Each jaw of an air gripper carries a finger up to 70 mm long, which may load it with 450 N at its end, inward or outward. Taking x outward from the jaw's inner end and z up from its underside, it slides 6 mm in a hard-anodised aluminium T-guide, with a slot 22 mm wide above z 5 and a groove 30 mm wide below, whose upper corners have a 0.76 mm radius, and 0.8 mm chamfers on the edges between the two; the walls end at z 14.5, and when open the groove stops at x 30 and the jaw may reach x 40. A lever's round tip, 5.93 mm thick and 12.8 mm wide, drives it at x 15.5, z 3.7 to 4 with up to 1,724 N, the finger needs 3 mm dowels at x 4 and 20 and M5 screws at x 12 and 28, grease must go in from the outer end, which also needs a flat and a thread for a switch target, and 1,000 jaws are needed a year.

The lever's tip presses on a narrow line, and the ribs rub under the finger's tipping load, so the jaw is 16MnCr5: milled soft, case-hardened on ribs and lever slot, then ground.

The neck is 21.8 mm wide and the ribs 29.92 × 4.92 mm, with 0.9 mm chamfers that clear the groove's rounded corners. At 35 mm long, the open jaw's ribs already pass the end of the groove, so more length would guide nothing there. A tipped jaw would dig its rib ends into the coat, so the rib's top falls away at 10 degrees from x 1.2 inward and at 4 degrees from x 27.6 outward. That keeps the load 2.5 mm inside the groove's open end.

The cross slot is 6 mm wide and 7.5 mm deep, which leaves room above the tip. The finger face stands at z 19.5, 5 mm above the walls. An M3 hole in the outer end continues as a 2 mm passage into the cross slot, for grease.

CAD program (CadQuery, mm):

```python
"""Jaw. A T-slide that carries one of the user's fingers."""

import math
import cadquery as cq

M3 = (3, 0.5, 2.5)
M5 = (5, 0.8, 4.2)
TAP_RUN_OUT = 1.6
MOUTH = 0.3  # chamfer at tapped and reamed mouths
REAM_STOCK, REAM_RUN_OUT = 0.2, 0.6
PRESS = 0.02
LEAD_IN = 0.5
ROOT_R = 0.76  # radius in loaded and hardened corners
FLAT_STOCK = 0.08  # what is ground off a hardened flat
BODY_D = 80
BODY_R = BODY_D / 2
JAW_SLOT_W = 22
GUIDE_W = 30
GUIDE_H = 5
GUIDE_PLAY, NECK_PLAY = 0.08, 0.2
JAW_L, JAW_H, JAW_CHAMFER = 35, 19.5, 0.4
RIB_LEAD_IN, RIB_LAND_Y = 1, 11.4  # a rib's top is ground from here outward
RIB_CHAMFER = 0.9  # clears the rounded root of the lip wherever the jaw lies in its play
RAMP_L, RAMP_ANGLE, RAMP_RUN = 1.2, 10, 8  # both ends of a rib's top fall away, so that a tipped jaw puts no edge on the lip
LIP_FREE, OUTER_RAMP_ANGLE = 2.5, 4  # the open jaw's outer ramp keeps the load off this much of the lip, where the wall runs out
JAW_W, RIB_W, RIB_H = JAW_SLOT_W - NECK_PLAY, GUIDE_W - GUIDE_PLAY, GUIDE_H - GUIDE_PLAY
OPEN_GAP = 14
STROKE = 6  # of the piston and of each jaw
FINGER_FIRST, FINGER_PITCH = 4, 8  # finger face: dowel, M5, dowel, M5
DOWEL_D, DOWEL_L, DOWEL_PROUD = 3, 10, 4
TARGET_X, TARGET_H, TARGET_HOLE_Z = 34.4, 11.5, 7.7  # flat for a switch target
FINGER_THREAD, TARGET_THREAD = 7, 5
DRIVE_SLOT_W, DRIVE_SLOT_DEPTH = 6, 7.5  # takes a lever's tip, and holds grease for both ribs
GREASE_D = 2  # passage from the target's thread to that slot
PIVOT_X = 19.5
DRIVE_SLOT_X = PIVOT_X + STROKE / 2 - OPEN_GAP / 2


def polar(radius, angle):
    return radius * math.cos(math.radians(angle)), radius * math.sin(math.radians(angle))


def rim(offset):
    """How far out the 80 mm circle lies at this distance from a centre line."""
    return math.sqrt(BODY_R**2 - offset**2)


RIB_BEARS_X = rim(GUIDE_W / 2) - LIP_FREE - OPEN_GAP / 2
RAMPS = [(RAMP_L, -1, RAMP_ANGLE), (RIB_BEARS_X, 1, OUTER_RAMP_ANGLE)]  # where each begins, the way it falls, and how steeply
FINGER_DOWELS = [FINGER_FIRST, FINGER_FIRST + 2 * FINGER_PITCH]
FINGER_SCREWS = [x + FINGER_PITCH for x in FINGER_DOWELS]


def drilled_depth(thread, depth):
    return depth + TAP_RUN_OUT * thread[1]


def tapped_holes(part, face, points, thread, depth):
    return (
        part.copyWorkplane(face)
        .pushPoints(points)
        .cskHole(thread[0], thread[0] + 2 * MOUTH, 90, depth)
        .pushPoints(points)
        .hole(thread[2], drilled_depth(thread, depth))
    )


def reamed_holes(part, face, points, d, depth):
    return (
        part.copyWorkplane(face)
        .pushPoints(points)
        .cskHole(d, d + 2 * MOUTH, 90, depth)
        .pushPoints(points)
        .hole(round(d, 1) - REAM_STOCK, depth + REAM_RUN_OUT)
    )


def jaw_outline(width, lead_in):
    """A jaw from above: its outer end has the body's radius, and its inner end enters the guide first."""
    side = width / 2
    corner_x = JAW_L - BODY_R + rim(side)
    return (
        cq.Workplane("XY")
        .moveTo(0, -side + lead_in)
        .lineTo(lead_in, -side)
        .lineTo(corner_x, -side)
        .threePointArc((JAW_L, 0), (corner_x, side))
        .lineTo(lead_in, side)
        .lineTo(0, side - lead_in)
        .close()
    )


# T-section: the neck with its unground root radii, then the ground ribs
root_y, root_z = JAW_W / 2 + ROOT_R, RIB_H + FLAT_STOCK + ROOT_R  # centre of a root radius
mid_y, mid_z = polar(ROOT_R, 225)
land_z = root_z - math.sqrt(ROOT_R**2 - (root_y - RIB_LAND_Y) ** 2)
jaw = (
    cq.Workplane("YZ")
    .moveTo(0, 0)
    .lineTo(RIB_W / 2, 0)
    .lineTo(RIB_W / 2, RIB_H - RIB_CHAMFER)
    .lineTo(RIB_W / 2 - RIB_CHAMFER, RIB_H)
    .lineTo(RIB_LAND_Y, RIB_H)
    .lineTo(RIB_LAND_Y, land_z)
    .threePointArc((root_y + mid_y, root_z + mid_z), (JAW_W / 2, root_z))
    .lineTo(JAW_W / 2, JAW_H)
    .lineTo(0, JAW_H)
    .mirrorY()
    .extrude(JAW_L + 1)
)

# Outline, flat for a switch target, edge chamfers
jaw = jaw.intersect(jaw_outline(RIB_W, RIB_LEAD_IN).extrude(JAW_H))
jaw = jaw.cut(
    cq.Workplane("XY", origin=(TARGET_X, 0, 0)).box(JAW_L, JAW_W, TARGET_H, centered=(False, True, False))
)
jaw = jaw.faces("<Z or >Z").edges().chamfer(JAW_CHAMFER)

# Ramps at both ends of each rib
for x, way, angle in RAMPS:
    run, drop = polar(RAMP_RUN, angle)
    for start in (RIB_LAND_Y, -RIB_W):
        jaw = jaw.cut(
            cq.Workplane("XZ")
            .workplane(offset=start)
            .polyline([(x, RIB_H), (x + way * run, RIB_H - drop), (x + way * run, RIB_H)])
            .close()
            .extrude(RIB_W - RIB_LAND_Y)
        )

# Cross slot for the lever
slot_plane = cq.Plane(origin=(DRIVE_SLOT_X, RIB_W, 0), xDir=(1, 0, 0), normal=(0, -1, 0))
slot = (
    cq.Workplane(slot_plane)
    .rect(DRIVE_SLOT_W, 2 * DRIVE_SLOT_DEPTH)
    .extrude(2 * RIB_W)
    .edges("|Y")
    .fillet(ROOT_R)
)
slot_mouth = (
    cq.Workplane(slot_plane)
    .pushPoints([(-DRIVE_SLOT_W / 2, 0), (DRIVE_SLOT_W / 2, 0)])
    .polygon(4, 2 * LEAD_IN)
    .extrude(2 * RIB_W)
)
jaw = jaw.cut(slot).cut(slot_mouth)

# Finger face
finger_face = cq.Workplane("XY", origin=(0, 0, JAW_H))
jaw = tapped_holes(jaw, finger_face, [(x, 0) for x in FINGER_SCREWS], M5, FINGER_THREAD)
jaw = reamed_holes(jaw, finger_face, [(x, 0) for x in FINGER_DOWELS], DOWEL_D - PRESS, DOWEL_L - DOWEL_PROUD)

# Thread for the target or a grease nipple, and the passage behind it
target_face = cq.Workplane("YZ", origin=(TARGET_X, 0, TARGET_HOLE_Z))
jaw = tapped_holes(jaw, target_face, [(0, 0)], M3, TARGET_THREAD)
jaw = jaw.pushPoints([(0, 0)]).hole(GREASE_D, TARGET_X - DRIVE_SLOT_X)

result = jaw
```
